We need the barrel of a syringe that draws and feeds cell samples in a bench analyser. Measure down from its valve end.
- Volume: at least 0.9 mL in a 30 mm stroke.
- Feed: at 20 µL/min the motor must still make one full step a second; a step moves the plunger 0.01 mm.
- Holder at the valve end: a socket 9.1 mm across and 5 mm deep, in opaque PEEK, into which the barrel is glued. A rubber washer of 8 mm outside diameter seals on the end face.
- Plunger: its head is 11 mm long, and its front starts 0.5 mm from the valve end. The rubber ring on it measures 6.8 mm outside before it goes in, and must enter uncut.
- The carriage below comes up to 49 mm.
- Pressure is 3 bar. A blockage with a stalled drive could put 130 N on the plunger, and mustn't burst the barrel.
- The user must see air bubbles.
- Diluted bleach passes through; 400 a year.

The feed rate limits the bore. One step a second at 20 µL/min allows 0.333 µL a step, and a 6.5 mm bore gives 33.2 mm² x 0.01 mm = 0.332 µL. Over 30 mm it holds 995 µL, above the 0.9 mL asked.

Borosilicate glass is clear, resists bleach and comes as drawn tube. The tube is cut to length and its bore honed smooth for the rubber ring, then polished, as honing leaves glass matt and would veil the bubbles. The 9 mm outside fits the socket.

Bubbles rise to the valve end, though, and there a PEEK holder hides the top 5 mm, which is 166 µL. The user would miss any air that fits in there. So the holder's designer is asked to make it of clear polysulfone, which resists diluted bleach too, and to polish it; the socket keeps its size. The barrel is glued in with clear epoxy.

At the end of the stroke the plunger's head reaches 0.5 + 30 + 11 = 41.5 mm. A length of 44 mm keeps it inside and leaves 5 mm to the carriage. The mouth is ground out to 7.3 mm over the last 1.2 mm, so the 6.8 mm ring meets a slope and no sharp edge.

The 1.25 mm wall sees 0.3 x 3.18 = 1 MPa at 3 bar. A stalled drive gives 130 / 33.2 = 3.9 MPa of pressure and 12 MPa in the glass. That is above the 7 MPa usually allowed for borosilicate under pressure, so the barrel isn't safe against a drive that strong, and the socket leaves no room for a thicker wall. The drive's designer is asked to cut the motor's current until the drive stalls at 70 N, which gives 2.1 MPa of pressure and 6.7 MPa in the glass, just under the limit; 3 bar takes only 10 N besides friction. Scratches decide what glass bears, so that case is to be tested.

The part in CadQuery (millimetres):

```python
"""Syringe barrel, drawn upside down: its valve end is at z = 0, and z points down in the analyser."""

import cadquery as cq

BORE = 6.5
BARREL_D = 9
BARREL_L = 44
BARREL_MOUTH = (0.4, 1.2)

# half section, turned about the barrel's axis
result = (
    cq.Workplane("XZ")
    .moveTo(BORE / 2, 0)
    .lineTo(BARREL_D / 2, 0)
    .lineTo(BARREL_D / 2, BARREL_L)
    .lineTo(BORE / 2 + BARREL_MOUTH[0], BARREL_L)
    .lineTo(BORE / 2, BARREL_L - BARREL_MOUTH[1])  # lead-in
    .close()
    .revolve(360, (0, 0, 0), (0, 1, 0))
)
```
